A vertical thruster blows down onto the main hull of our underwater vehicle. We need a deflector that sends the jet out to both sides, over the side hulls, and the other way when it reverses. Expect about 25 N.

Datum: the post's axis at the top of a pillar, which is 25 mm wide and reaches 23 mm aft and 10 mm forward of it. x sideways, y forward, z up.

- A post clamps your part on the pillar: M5 stud, 14 mm collar, 4 mm above the datum.
- The thruster's axis is at y 47. A seal housing of 18.5 mm diameter rises there, and the 64 mm screw's blades stay above z +1.
- Main hull: 101.6 mm diameter, axis at z −87. Side hulls: 57.15 mm, axes at x ±84.5, z −87.
- A pressure sensor, 25 mm across, tops out at z −33, y 82.
- The float's roof above falls from z −4 at x 26 to z −44 at x 112, near the thruster.

It gets knocked in service. 400 a year.

The job is one smooth double-curved sheet, so I mould it. Polycarbonate takes knocks well, and a 1.6 mm wall keeps it light.

Across the vehicle the sheet is a ridge that slopes down on both sides and ends over the side hulls, 106 mm out. Along the vehicle it is highest over the pillar and drops by about 19 mm under the screw's axis. That gives the jet room to turn. The sheet isn't smooth everywhere: two low domes, about 26 mm either side of the middle and 76 mm forward of the post, stand about 3 mm out of it. A 20.5 mm hole clears the seal housing by 1 mm all round.

The only fixing is a boss, 17 mm across and 4 mm high, with a 5.4 mm hole for the stud. It is wider than the collar, so the clamping load goes straight down through solid plastic into the pillar. Polycarbonate can crack from sharp corners when it is knocked, so the corners between sheet and boss are rounded. Above the sheet the boss's flank leans out at 45°, with a radius of 0.5 mm at its foot. The sheet comes close to the boss's top at both sides, and an upright wall there would leave little room for a radius. Under the sheet the step is only about 0.5 mm at the front, so the radius is 0.3 mm. That is still blunter than the 0.25 mm notch of the usual impact test, at which polycarbonate this thin breaks tough.

The mould is fed on top of the sheet, beside the boss; a raised pad for the gate would bring sharp corners back. The gate's centre is 10 mm from the stud and the collar's edge only 7, so its mark can't lift the post.

The model, in CadQuery:

```python
"""Splitter, in the vehicle's coordinates: the brief's datum lies at y = -16, z = 180."""

import math

import cadquery as cq

LIFT_Y, POST_Y = 31, -16  # axes of the vertical thruster and the post
SIDES = (-1, 1)


def rod(d, at, length):
    return cq.Workplane("XY", origin=at).circle(d / 2).extrude(length)


CARTRIDGE_D = 18.5
BLOCK_TOP = 180
SPLITTER_BOSS = (17, 4)
BOSS_ROOTS = (0.3, 0.5)  # radii where the boss meets the sheet, under and above it
SPLITTER_WALL, SPLITTER_XS = 1.6, (0, 8, 14.5, 18.5, 22.5, 30, 46, 70, 90, 102, 111)
SPLITTER_SKIRT = (134, 127, 122.6, 117.6, 108)
SPLITTER_HUMP = {-44: (181, 181, 179, 166, 152, 142), -26: (181, 181, 179.5, 166, 152, 142), -8: (180.6, 180.6, 179.5, 166, 152, 142), 10: (173, 172, 168, 160, 152, 143),
                 28: (163.5, 162.4, 158.8, 155, 151, 143), 46: (157, 156.2, 154.6, 152, 149, 142), 64: (153.6, 153, 152, 149, 146, 141), 82: (150.5, 149.8, 148.4, 146.5, 144, 139.5)}
SPLITTER_PLAN = [(0, 78), (24, 78), (42, 60), (106, 56), (106, -30), (62, -24), (28, -27), (0, -27)]
SPLITTER_BLISTER, BLISTER_R = (19, 60, 137), 13


def splitter_form(wall=0.0):
    """All that lies under the splitter; with its wall, the splitter too."""
    wires = []
    knots = [0, 8, 15, 25, 36, 48, 66, 91, 111, 124, 137]
    for y, hump in SPLITTER_HUMP.items():
        half = list(zip(SPLITTER_XS, (*hump, *SPLITTER_SKIRT)))
        line = inset([*((-x, z) for x, z in half[:0:-1]), *half], -wall)
        section = (
            cq.Workplane("XZ", origin=(0, y, 0))
            .spline(line, parameters=[*(-k for k in knots[:0:-1]), *knots])
            .lineTo(130 + wall, 90)
            .lineTo(-130 - wall, 90)
            .close()
        )
        wires.append(section.val())
    x, y, z = SPLITTER_BLISTER
    blisters = (
        cq.Workplane(cq.Plane(origin=(0, y, z), xDir=(0, 0, -1), normal=(0, 1, 0)))
        .pushPoints([(0, s * x) for s in SIDES])
        .sphere(BLISTER_R + wall)
    )
    return cq.Workplane(obj=cq.Solid.makeLoft(wires)).union(blisters)


def mirrored(half):
    """A closed outline from its right half."""
    return [*half, *((-x, y) for x, y in half[::-1] if x)]


def inset(points, by):
    """An open line, drawn clockwise, moved inward."""
    out, last = [], len(points) - 1
    for k, point in enumerate(points):
        here = cq.Vector(point)
        steps = (here - cq.Vector(points[max(k - 1, 0)]), cq.Vector(points[min(k + 1, last)]) - here)
        way = sum((v.normalized() for v in steps if v.Length), cq.Vector()).normalized()
        out.append((point[0] + way.y * by, point[1] - way.x * by))
    return out


# Above the sheet the boss's flank leans out at 45 degrees, which leaves room for the radius at its foot
flank = cq.Workplane(
    obj=cq.Solid.makeCone(
        SPLITTER_BOSS[0] / 2 + SPLITTER_BOSS[1],
        SPLITTER_BOSS[0] / 2,
        SPLITTER_BOSS[1],
        pnt=cq.Vector(0, POST_Y, BLOCK_TOP),
        dir=cq.Vector(0, 0, 1),
    )
)
outer, inner = splitter_form(SPLITTER_WALL).union(flank), splitter_form()

splitter = (
    cq.Workplane("XY", origin=(0, 0, 100))
    .polyline([p for p in mirrored(SPLITTER_PLAN) if p[0]])
    .close()
    .extrude(100)
    .edges("|Z")
    .fillet(5)
    .intersect(outer)
    .cut(inner)
    .union(rod(SPLITTER_BOSS[0], (0, POST_Y, BLOCK_TOP), SPLITTER_BOSS[1] - 1))  # ends inside the flank's cone, which forms the boss's top
)
splitter = (
    splitter.edges("%BSPLINE")
    .filter(lambda e: all(math.hypot(v.X, v.Y - POST_Y) < SPLITTER_BOSS[0] / 2 + 0.1 for v in e.Vertices()))
    .fillet(BOSS_ROOTS[0])
)
splitter = splitter.faces("%CONE").edges("%BSPLINE").fillet(BOSS_ROOTS[1])
splitter = splitter.cut(rod(5.4, (0, POST_Y, BLOCK_TOP), SPLITTER_BOSS[1]))
splitter = splitter.cut(rod(CARTRIDGE_D + 2, (0, LIFT_Y, 150), 30))

result = splitter
```
